This piece closes the top of a refrigerator's outer shell before the walls are foamed. When it goes on, the sides and back are already painted and have tubes taped inside.

Datum: cabinet middle (x), front face (y, backwards), floor (z). The top face is at z = 1,524.

- Sides: inner faces at x = ±296.2; their front flanges end at x = ±272.
- Back panel: inner face at y = 525.4.
- Door opening: a plastic strip starts at z = 1,499, and the gasket's magnet grips from z = 1,502 to 1,512.5.
- Hinge, on either side: M5 bolts at x = ±285, y = 24 and 60, into steel plates underneath.
- Cap: 3.5 mm tapping screws at x = ±230, y = 20 and 500, and a cable clamp's at (170, 385).
- 16 mm sleeves at (0, 410), (-190, 60) and (180, 495).

The door's weight pulls the hinge sideways with 147 x 285 / 1,437 = 29 N, and a 60 N push at the handle adds about 32 N. We build 3,000 a year.

Because the sides are painted and full of tubes by then, the roof cannot be welded on. I make it a shallow pan of 0.8 mm galvanised steel, laser-cut, folded on four sides and powder-coated by itself, then bonded in with adhesive.

The side and rear flanges are 20 mm deep, for the glue. They lean in by 0.3 mm at their lower edges, which guides the pan into the shell. The lean alone does not leave enough room for paint and adhesive: with its bends on the shell's inner faces, the pan would be as wide as the shell inside, 592.4 mm, and reach the back panel, while two coats of about 0.07 mm need 0.14 mm on each of these sides. So I set the side and rear bends 0.5 mm further in, at x = ±295.7 and y = 524.9. After paint, that leaves the adhesive 0.36 mm at the bends and 0.66 mm at the lower edges.

The front flange is 25 mm deep, down to the plastic strip, so the magnet has steel over its full width. It is 543.4 mm long and leaves 0.3 mm to the side flange at each end.

The four corners stay open. Beyond the ends of the front and rear flanges, the top sheet stops 1.2 mm short of the sides' front flanges and 2.5 mm short of the back panel, over about 24 mm. Foam would come out there, so I have these slots closed with foil tape from inside, through the door opening, before the liner goes in; the foam then presses the tape on. From above, the tape would have only the 0.8 mm edge of the front flanges to hold on.

Hinge holes are 5.5 mm and are there on both sides, so the door can hang on either. The plates underneath take the threads, so the thin sheet is only clamped. Sleeves get 16.5 mm holes, and the tapping screws 2.7 mm pilots.

CAD program (build123d, mm):

```python
"""Roof."""

from itertools import pairwise
from build123d import *

SIDE = 297
DEPTH = 527
ROOF = 1524
T = 0.8
DECK_T = 1
PLATE_T = 5
FLANGE, LAP, RELIEF = 25, 20, 2  # the relief leaves slots at the corners, which are taped from inside before foaming
ROOF_PLAY = 0.3  # the side and rear flanges lean in by this, as a lead-in; also the gap at each end of the front flange
GLUE_GAP = 0.5  # from the side and rear bends to the bare shell, for paint and adhesive
BAFFLE_Y = 432
FLOOR = 115
DUCT = 42
BACK = BAFFLE_Y + DUCT
STEP_Z = FLOOR + 165
MOUTH = SIDE - FLANGE
LINTEL = ROOF - FLANGE
INNER, REAR = SIDE - T, DEPTH - 2 * T
PORT_Y = 230
PORT_Z = 1095
SLEEVE_D = 16
PILOT = 2.7
PIVOT_X = 285
DECK = ROOF + DECK_T
CONDUIT_AT = (180, 495)
LAMP_Y = 60
LEAD_WAYS = [(0, 410), (-190, LAMP_Y)]  # sleeves through the roof
TROUGH_SIZE = (496, DUCT - 1, 15)
RIGHT = (1, 0, 0)
UP = (0, 0, 1)
BOTH = (-1, 1)


def at(x, y, z, out=UP):
    """A place whose z points out; on upright faces its y points up."""
    return Plane((x, y, z), x_dir=RIGHT if out[2] else Vector(UP).cross(Vector(out)), z_dir=out).location


DECK_SCREWS = [at(s * 230, y, DECK) for s in BOTH for y in (20, 500)]
TOP_BOLTS = [at(s * PIVOT_X, y, DECK + PLATE_T) for s in (1, -1) for y in (24, 60)]
RISER_CLIP = at(170, 385, DECK)
PORT = at(SIDE, PORT_Y, PORT_Z, RIGHT)
DRAIN = Pos(0, BACK - TROUGH_SIZE[1] / 2, STEP_Z)
SLEEVES = [PORT, *[at(x, y, ROOF) for x, y in LEAD_WAYS], DRAIN]


def run(plane, sketch, span, mode=Mode.ADD):
    """Extrudes a section between two coordinates of the axis that is square to its plane."""
    axis = Vector([abs(c) for c in plane.z_dir])
    extrude(Pos(axis * min(span)) * plane.location * sketch, abs(span[1] - span[0]), dir=axis, mode=mode)


def fold(plane, points, span, t=T):
    """Sheet bent with an inside radius of one thickness; the metal lies left of the line through the points."""
    line = [Vector(p) for p in points]
    lefts = [Vector(UP).cross(b - a).normalized() for a, b in pairwise(line)]
    other = [p + (m + n) * (t / (1 + m.dot(n))) for p, m, n in zip(line, lefts[:1] + lefts, lefts + lefts[-1:])]
    with BuildSketch() as section:
        Polygon(*line, *other[::-1], align=None)
        for p, q, (m, n) in zip(line[1:], other[1:], pairwise(lefts)):
            for corner, radius in zip((p, q), (2 * t, t) if m.cross(n).Z > 0 else (t, 2 * t)):
                fillet(section.vertices().sort_by_distance(corner)[0], radius)
    run(plane, section.sketch, span)


def holes(places, d, depth=8):
    with Locations(*places):
        Hole(d / 2, depth)


wide, deep = INNER - GLUE_GAP, REAR - GLUE_GAP  # side and rear bends
mouth, side, back = MOUTH - ROOF_PLAY, wide - ROOF_PLAY, deep - ROOF_PLAY
with BuildPart() as part:
    fold(Plane.YZ, [(back, ROOF - LAP), (deep, ROOF), (0, ROOF), (0, LINTEL)], (-mouth, mouth))
    fold(Plane.XZ, [(side, ROOF - LAP), (wide, ROOF), (-wide, ROOF), (-side, ROOF - LAP)], (RELIEF, deep - RELIEF))
    holes([*DECK_SCREWS, RISER_CLIP], PILOT)
    holes(TOP_BOLTS, 5.5)
    holes([*SLEEVES[1:3], (*CONDUIT_AT, ROOF)], SLEEVE_D + 0.5)

result = part.part
```
